Two parallel shafts carry the movable rail and the pusher of a board conveyor; this brief covers one of them. It spans two aluminium plates, each 10 mm thick, with their outer faces 337 mm apart and bores of 16.03 mm in line. An M5 set screw in each plate presses on it from the side. Ball bushings of 16 mm bore run along the 317 mm between the plates whenever the board width changes, and load the shaft with up to 80 N at any point. Covers lie beyond the plates, so nothing should stand out. The machine works indoors, and 400 shafts are needed a year.

Balls run directly on this shaft and would dent soft steel, so it has to be hardened and ground. Such shaft is sold by the metre at exactly 16 mm. It only needs sawing, facing and a chamfer.

With 80 N at mid-span and the ends taken as free to tilt, it sags by 80 x 317³ / (48 x 210,000 x 3,217) = 0.08 mm. The bushings won't notice that, and neither will a board's edge on its belt.

The shaft is 337 mm long, flush with both outer faces, so each plate holds it over 9.5 mm, its full thickness less the chamfer. The set screws bear on the plain round surface: the load is across the shaft and nothing tries to turn it, so flats would only add work on hard steel. The 0.5 mm chamfers lead the ends into the plates and past the bushings' balls.

CAD program (OpenSCAD, mm):

```openscad
// Guide shaft.

$fn = 96;

BOARD_Y = 380;
SIDE_T = 10;
SIDE_INSET = 4;
REAR_PLATE_Y = 693;
FRONT_PLATE_Y = BOARD_Y - SIDE_INSET - SIDE_T;
GUIDE_SHAFT_D = 16;
GUIDE_SHAFT_L = REAR_PLATE_Y + SIDE_T - FRONT_PLATE_Y;
CHAMFER = 0.5;

module chamfered_shaft(d, length, c) {
    r = d / 2;
    rotate_extrude()
        polygon([
            [0, 0],
            [r - c, 0],
            [r, c],
            [r, length - c],
            [r - c, length],
            [0, length]
        ]);
}

chamfered_shaft(GUIDE_SHAFT_D, GUIDE_SHAFT_L, CHAMFER);
```
